A flexible outlet pipe is needed between the ventricle's base and the valve housing of a heart simulator. It turns a corner and grows in bore on the way.

The two axes meet at 70.9°; that point is the datum. On the ventricle's side the base flange lies 16 mm away and carries a spigot 19 mm across and 5 mm long, to which the pipe is bonded. On the other side the housing's rigid neck, 28.6 mm across, begins 44 mm from the datum and stays straight until 72 mm. A worm-drive clamp, 12 mm wide and centred at 54 mm, closes there on a diameter of about 33 mm; its range is 25 to 40.

Peak pressure inside is 0.25 bar, pulsing up to 60 times a minute, in mock blood. The housing comes off for valve changes. Yearly need: 5.

The pipe has to bond to one neighbour and be clamped on the other, again and again, which suits silicone. It is cast between two halves on a core, and the knee is peeled off afterwards.

At the root the bore is 19 mm with a 1.5 mm wall: 0.025 x 9.5 / 1.5 = 0.16 MPa at peak pressure. The bend has a radius of 15 mm, which uses 10.7 mm of the 16 mm lead, so 5.3 mm stays straight for the 5 mm spigot.

From 12 to 30 mm past the datum the bore flares smoothly from 19 to 28 mm and the wall thickens to 2.5 mm. That brings the outside to 33 mm, where the clamp closes, and gives the band something to press into. The 28 mm bore stretches by 0.6 mm over the neck and grips it before the clamp is tightened.

The pipe ends at 64 mm. The neck is then 20 mm deep inside, and the band has 4 mm of silicone to spare on either side.

The part in CadQuery (millimetres):

```python
"""Aorta."""

import math
import cadquery as cq

AORTIC_SPIGOT = 19
AORTA_LEAD, AORTA_BEND_R, AORTA_HEADING, AORTA_RISE = 16, 15, 158, 29
AORTA_WALL, AORTA_FLARE, AORTA_END = 1.5, (12, 30), 64
NECK_D = 28
CLAMP_D = 33
Y = cq.Vector(0, 1, 0)


def sin(degrees):
    return math.sin(math.radians(degrees))


def cos(degrees):
    return math.cos(math.radians(degrees))


def polar(r, degrees, z=0):
    return cq.Vector(r * cos(degrees), r * sin(degrees), z)


def knee(outside, bore, lead, angle, radius, end):
    """A tube that comes in over lead, bends through angle at the origin and leaves along z."""
    setback = radius * math.tan(math.radians(angle / 2))
    path = (
        cq.Workplane("XZ")
        .moveTo(0, end)
        .lineTo(0, setback)
        .tangentArcPoint((-setback * sin(angle), -setback * cos(angle)), relative=False)
        .lineTo(-lead * sin(angle), -lead * cos(angle))
    )
    return (
        cq.Workplane("XY", origin=(0, 0, end))
        .circle(outside / 2)
        .circle(bore / 2)
        .sweep(path)
    )


AORTA_WAY = polar(cos(AORTA_RISE), AORTA_HEADING, sin(AORTA_RISE))
AORTA_BEND = math.degrees(AORTA_WAY.getAngle(Y))

root, (start, wide) = AORTIC_SPIGOT / 2, AORTA_FLARE
aorta = (
    cq.Workplane("XZ")
    .moveTo(root, start)
    .spline([(NECK_D / 2, wide)], tangents=[(0, 1), (0, 1)], includeCurrent=True)
    .lineTo(NECK_D / 2, AORTA_END)
    .lineTo(CLAMP_D / 2, AORTA_END)
    .lineTo(CLAMP_D / 2, wide)
    .spline([(root + AORTA_WALL, start)], tangents=[(0, -1), (0, -1)], includeCurrent=True)
    .close()
    .revolve(360, (0, 0, 0), (0, 1, 0))
    .union(knee(AORTIC_SPIGOT + 2 * AORTA_WALL, AORTIC_SPIGOT, AORTA_LEAD, AORTA_BEND, AORTA_BEND_R, start))
)

result = aorta
```
